A pair of these, side by side, turns an actuator's push into the pull of a rope that lifts a cleaning robot's squeegee.

Measured from the pivot, with x along the part and y up:
1. Pivot pin, 10 mm, at (0, 0).
2. Actuator pin, 10 mm, at (100, −20). The actuator pushes up with 1,500 N, shared by the pair.
3. Rope anchor at (220, 0), with 10 mm journals that are welded in. The rope pulls down with up to 1,500 × 100/220 = 680 N, shared by the pair.
4. The pair's inner faces stand 21 mm apart. Clips on the pins begin 15.8 mm from the middle.
5. It swings about 30 degrees in all, in damp air inside the body.

400 are needed a year.

Between inner face and clip there are 5.3 mm, so the part is 5 mm plate. S235 suits, because the rope anchor is welded in. The outline is laser cut and the three 10.3 mm holes are drilled, which gives the pins a round bore, square to the plate.

The arm is a plain 30 mm strip with 15 mm round ends. Only at the actuator pin does it widen downward, into a rounded lobe that leaves nearly 10 mm of steel under the hole. The strip is most loaded where the lobe ends, 90 mm from the rope: 680 × 90/2 = 31 N m in each plate. With 5 × 30²/6 = 750 mm³ that is 41 MPa, well below the yield of 235 MPa.

The two plates are identical, since a flat piece with plain holes has no hand. Tumbling breaks the edges before the powder coat.

CAD program (FreeCAD, mm):

```python
"""Lever."""

import math
import FreeCAD as App
import Part
from FreeCAD import Vector

LUG_T = 5
LUG_HOLE = 10.3
LEVER = 220
LEVER_EYE = (100, -20)
UP = Vector(0, 0, 1)


def outline(points):
    """A face through rounded corners (u, v, radius)."""
    spots, runs, edges = [Vector(p[0], p[1], 0) for p in points], [], []
    for k, p in enumerate(spots):
        a, b = (spots[k - 1] - p).normalize(), (spots[(k + 1) % len(spots)] - p).normalize()
        half, r = a.getAngle(b) / 2, points[k][2]
        runs.append((p + a * (r / math.tan(half)), p + (a + b).normalize() * (r / math.sin(half) - r), p + b * (r / math.tan(half))))
    for k, (first, middle, last) in enumerate(runs):
        if (first - runs[k - 1][2]).Length > 1e-6:
            edges.append(Part.LineSegment(runs[k - 1][2], first).toShape())
        edges.append(Part.Arc(first, middle, last).toShape())
    return Part.Face(Part.Wire(edges))


def plate(face, thickness, holes=()):
    """A flat piece standing on z = 0, with round holes (diameter, places)."""
    p = face.extrude(UP * thickness)
    for d, places in holes:
        for x, y in places:
            p = p.cut(Part.makeCylinder(d / 2, thickness + 2, Vector(x, y, -1)))
    return p.removeSplitter()


(x, y), end = LEVER_EYE, LEVER + 15
edge = outline([(-15, -15, 15), (x - 30, -15, 10), (x, y - 18, 12), (x + 30, -15, 10), (end, -15, 15), (end, 15, 15), (-15, 15, 15)])

result = plate(edge, LUG_T, [(LUG_HOLE, [(0, 0), LEVER_EYE, (LEVER, 0)])])
Part.show(result)
```
